The camera ball's support arms need caps on their outer faces, to finish the round shape and keep rain and fingers off the cable and screws. One design for both sides, 120 a year.

Datum: the arm's outer face, centred on the tilt axis. The ball's surface is a sphere of 86 mm radius whose centre lies 56 mm behind this face, and the cap should continue it. The arm offers a flat round seat of 65.3 mm radius and two M3 threads at 40 mm either side of the axis, on a level line. Only at the top, over a width of 58 mm, has the seat a wall, of 65.7 mm radius and 6 mm high. At the centre, a flange of 44 mm diameter and its screw heads stand up 5 mm. A 4 mm cable comes in at the top through the wall of the seat, close to the arm's face, arches 15 mm out and dives into the middle. Only wind and handling load it.

The shape is a slice of a sphere, 30 mm high and 65.3 mm in radius at its edge, which lies on the arm's seat, 0.4 mm clear of the wall at the top. I sinter it in PA12 with a 2 mm wall and paint it. That is stiff enough for a hand and needs no tool.

Inside there is 28 mm of height at the centre, so the cable's arch and the flange have room. At the top a notch 5 mm wide and 5 mm high in the rim lets the cable in without a pinch. The 4 mm cable fills only half of the opening, and wind would drive rain in past it. So a bead of neutral-cure silicone, laid round the cable just before the cap goes on, closes the notch. It doesn't attack copper, and can be cut when the cap has to come off.

The rest of the rim lies dry on the seat, and some water can still creep in there. A second notch of the same size at the bottom, where the inside is lowest, stays open as a drain. Over a 3 mm opening, surface tension could hold up about 10 mm of water; over 5 mm it holds 6 mm at most, far below the flange and the screws. As the two notches are alike, the cap fits either way up.

Two 10 mm posts stand at the screw positions and reach from the seat to the dome. Each is counterbored to 6.4 mm, down to a 2.5 mm floor. The M3 heads clamp solid nylon on the arm instead of pulling on the thin dome, and they sit below the surface. The posts begin 35 mm from the axis, well outside the flange.

The model, in CadQuery:

```python
"""Gimbal cheek. The origin is the brief's datum; z points out of the arm's face, and -x points up."""

import cadquery as cq

CLEAR = {3: 3.4, 4: 4.5, 5: 5.5}  # clearance holes
BALL_R = 86
ARM_X = 50
ARM_T = 6
CHEEK_X, CHEEK_SCREW_Y = ARM_X + ARM_T, 40
CHEEK_H = BALL_R - CHEEK_X

CHEEK_SCREWS = [(0, y) for y in (CHEEK_SCREW_Y, -CHEEK_SCREW_Y)]


def globe(r):
    return cq.Workplane("XY").sphere(r).translate((0, 0, -CHEEK_X))


posts = cq.Workplane("XY", origin=(0, 0, -1)).pushPoints(CHEEK_SCREWS).circle(10 / 2).extrude(31)
# What is taken out of the body: the room less the bosses that stay.
hollow = globe(BALL_R - 2).cut(posts)

cheek = (
    globe(BALL_R)
    .intersect(cq.Workplane("XY").box(200, 200, 100 - CHEEK_X, centered=(True, True, False)))
    .cut(hollow)
)

# Clearance holes and counterbores; the screw heads bear at z = 2.5
cheek = (
    cheek.copyWorkplane(cq.Workplane("XY", origin=(0, 0, CHEEK_H)))
    .pushPoints(CHEEK_SCREWS)
    .cboreHole(CLEAR[3], 6.4, CHEEK_H - 2.5)
)

notch = cq.Workplane("XY").box(75 - 52, 5, 6)
cheek = cheek.cut(notch.translate((-(52 + 75) / 2, 0, 2)))  # the cable's notch
cheek = cheek.cut(notch.translate(((52 + 75) / 2, 0, 2)))  # its twin at the bottom, the drain

result = cheek
```
